This piece joins an 8 mm plain motor shaft to the cam of a small strain wave gear. Take z = 0 at the cam's motor-side face, positive into the gear.

The cam's web is 4.9 mm thick. Its opening has six straight-sided slots, 4.04 mm wide, 20.1 mm across the slots and 16.1 mm between them, with inner corners rounded to 1.25 mm. The cam must float by that small play but stay in place lengthwise. Behind the web is a 23 mm recess. There is room to z = -9 on the motor side, where the fitter can get at the shaft from the side before the motor goes on, and to z = 15 inside the gear.

Torque is 0.8 N m at 3,000 r/min, with frequent starts and stops. The shaft has no keyway. Quantity: 3,000 a year.

With no keyway, the shaft has to be gripped. 0.8 N m at 4 mm radius is 200 N, which two M3 set screws at 90° share. They sit at z = -4.5 in a plain nose, 16 mm across and 5 mm long, whose 4 mm wall gives them enough thread.

Six lobes, 4 mm wide and 20 mm across, drive the cam with 0.02 mm of play on each flank. Their roots lie on 16 mm with 1.3 mm radii, because the spline is end-milled.

Lengthwise the web stands between a 22 mm collar at z = 5, which fits into the cam's recess, and a circlip in a 19 mm groove just in front of z = 0. At least 0.1 mm of play remains. The whole piece runs from z = -7 to 11, so the 8 mm bore guides the shaft over 18 mm. It is turned from 42CrMo4, which holds the small threads and the circlip groove well.

CAD program (FreeCAD, mm):

```python
"""Hub 42."""

import math
import FreeCAD as App
import Part
from FreeCAD import Vector

EDGE = 0.3  # edge break and lead-in
LOBES = 6  # ISO 14 straight-sided spline between hub and cam
SPLINE_LENGTH = 12
SPLINE_CORNER = 1.3  # the spline is end-milled, so its roots are rounded
COLLAR = 2  # the hub's collar behind the cam: thickness, and rise in diameter
END_PLAY = 0.1

SPLINE_D = 20
SPLINE_ROOT = 16
LOBE = 4
HUB_BORE = 8
HUB_LENGTH = 18
HUB_PROUD = 7  # from the hub's end to the cam's face
GROOVE, CLIP_T = 19, 1.2  # DIN 471: groove diameter, thickness
NOSE = 5  # plain end for set screws
CAM_WEB = SPLINE_LENGTH - HUB_PROUD
SET_SCREW, SET_SCREW_ANGLES = 3, (0, 90)  # in the nose of the size 42 hub

ORIGIN, AXIS = Vector(0, 0, 0), Vector(0, 0, 1)


def half_section(*corners):
    """The half section of a turned piece, from its corners: diameter, z and perhaps a chamfer. It stands midway between two lobes."""
    points = []
    for i, (d, z, *chamfer) in enumerate(corners):
        corner = Vector(d / 2, 0, z)
        if chamfer:
            for near in (corners[i - 1], corners[(i + 1) % len(corners)]):
                way = Vector(near[0] / 2, 0, near[1]) - corner
                points.append(corner + way * (chamfer[0] / way.Length))
        else:
            points.append(corner)
    face = Part.Face(Part.makePolygon(points + [points[0]]))
    return face.rotated(ORIGIN, AXIS, -180 / LOBES)


def lobe_sketch():
    """The lobe on +x, from the root circle to beyond the outside, with its rounded roots."""
    root, flank = SPLINE_ROOT / 2, LOBE / 2
    x = math.sqrt((root + SPLINE_CORNER) ** 2 - (flank + SPLINE_CORNER) ** 2)
    centre = Vector(x, flank + SPLINE_CORNER, 0)
    start = Vector(x, flank, 0)
    end = centre * (root / centre.Length)
    way = (start + end) * 0.5 - centre
    middle = centre + way * (SPLINE_CORNER / way.Length)

    def other(p):
        return Vector(p.x, -p.y, p.z)

    sides = Part.makePolygon([other(start), Vector(SPLINE_D, -flank, 0), Vector(SPLINE_D, flank, 0), start])
    arcs = [Part.Arc(start, middle, end).toShape(),
            Part.Arc(end, Vector(root, 0, 0), other(end)).toShape(),
            Part.Arc(other(end), other(middle), other(start)).toShape()]
    return Part.Face(Part.Wire(sides.Edges + arcs))


front, back = -HUB_PROUD, HUB_LENGTH - HUB_PROUD
collar = SPLINE_D + COLLAR

# The hub without its lobes
hub = half_section(
    (HUB_BORE, front, EDGE), (SPLINE_ROOT, front, EDGE),
    (SPLINE_ROOT, CAM_WEB), (collar, CAM_WEB, 0.2), (collar, CAM_WEB + COLLAR, EDGE),
    (SPLINE_ROOT, CAM_WEB + COLLAR), (SPLINE_ROOT, back, EDGE), (HUB_BORE, back, EDGE),
).revolve(ORIGIN, AXIS, 360)

# One lobe, with the groove of the clip
sector = half_section(
    (HUB_BORE, front + NOSE), (SPLINE_D, front + NOSE, 0.2),
    (SPLINE_D, -CLIP_T - END_PLAY), (GROOVE, -CLIP_T - END_PLAY), (GROOVE, 0),
    (SPLINE_D, 0), (SPLINE_D, CAM_WEB), (HUB_BORE, CAM_WEB),
).revolve(ORIGIN, AXIS, 360 / LOBES)
bar = lobe_sketch().translated(Vector(0, 0, front)).extrude(Vector(0, 0, SPLINE_LENGTH))
lobe = sector.common(bar).Solids[0]

hub = hub.fuse([lobe.rotated(ORIGIN, AXIS, i * 360 / LOBES) for i in range(LOBES)])

# Set screws
screw = Part.makeCylinder(SET_SCREW / 2, SPLINE_D / 2, Vector(0, 0, NOSE / 2 - HUB_PROUD), Vector(1, 0, 0))
for a in SET_SCREW_ANGLES:
    hub = hub.cut(screw.rotated(ORIGIN, AXIS, a))

result = hub
Part.show(result)
```
